Four posts carry the control box of a laboratory instrument. Over each post, inside the box, one part must hold the box's floor down and support its cover. Heights are from the post's top face.

- Post: 12 mm across, tapped M6, 16 mm deep.
- Floor: two steel sheets, 2.4 mm together, with a 6.6 mm hole, lying on the post.
- Cover: underside at 66.5 mm, 1.5 mm thick, fixed by an M8 × 12 screw from above.
- People will carry the 15 kg instrument by its box; assume all 150 N on one corner.
- Dry indoor air inside the box.
- Fitted from above with an ordinary spanner. Needed: 1,600 a year.

One piece can do both jobs: a spacer with a stud below and a thread above. Hexagon bar, 13 mm across flats, brings its own spanner faces, so only the stud needs turning. Free-cutting steel suits the two threads, and zinc is enough protection inside a box.

The body is 66.5 − 2.4 = 64.1 mm long. The M6 stud is 12 mm long, so 9.6 mm of it enters the post. A relief 4.6 mm across and 2 mm long lies within the thickness of the sheets, which lets the hexagon pull down flat on them. This neck is the weakest section: 150 N on 16.6 mm² is 9 MPa. Tightening loads it far more. At 4 N·m the stud pulls with about 4 / (0.2 × 0.006) = 3,300 N, which is 200 MPa; with the twist from half that torque, 105 MPa in shear, it comes to 270 MPa, against a yield of about 400 MPa in drawn bar. Near 6 N·m the neck yields, and a 13 mm spanner reaches that with ease. So tighten the pillar to 4 N·m, a pull of 25 N at 160 mm.

At the top, the M8 thread is 13 mm deep; the cover screw reaches 10.5 mm into it and cannot bottom.

CAD program (build123d, mm):

```python
"""Pillar. Holds the chassis down on a post and carries the cover.
Z = 0 is the hexagon's underside, 2.4 above the post's top face."""

import math
from build123d import *

PITCH = {3: 0.5, 4: 0.7, 6: 1, 8: 1.25}
STEEL_T = 1.2
ALU_T = 1.5
BOX_H = 68
PILLAR_AF, PILLAR_L, PILLAR_STUD, PILLAR_TAP, PILLAR_RELIEF = 13, BOX_H - ALU_T - 2 * STEEL_T, 12, 13, (4.6, 2)
CUT = Mode.SUBTRACT
STANDING = (Align.CENTER, Align.CENTER, Align.MIN)


def disc(d, z0, z1, mode=Mode.ADD):
    with Locations((0, 0, z0)):
        Cylinder(d / 2, z1 - z0, align=STANDING, mode=mode)


def drilled(d, depth):
    """A blind hole that ends in the drill's point."""
    point = d / 2 / math.tan(math.radians(59))
    disc(d, -depth, 0, CUT)
    with Locations((0, 0, -depth - point)):
        Cone(0, d / 2, point, align=STANDING, mode=CUT)


def tapped(d, depth):
    """A blind thread, drilled three pitches deeper."""
    drilled(round(d - PITCH[d], 1), depth + 3 * PITCH[d])
    disc(d, -depth, 0, CUT)


def half_section(points):
    with BuildSketch(Plane.XZ) as section:
        Polygon(*points, align=None)
    return section.sketch


root, relief = PILLAR_RELIEF[0] / 2, PILLAR_RELIEF[1]
with BuildPart() as pillar:
    with BuildSketch():
        RegularPolygon(PILLAR_AF / 2, 6, major_radius=False)
    extrude(amount=PILLAR_L)
    revolve(half_section([(0, 0), (0, -PILLAR_STUD), (root, -PILLAR_STUD), (3, 3 - root - PILLAR_STUD), (3, -relief), (root, -relief), (root, 0)]), Axis.Z)
    with Locations((0, 0, PILLAR_L)):
        tapped(8, PILLAR_TAP)

result = pillar.part
```
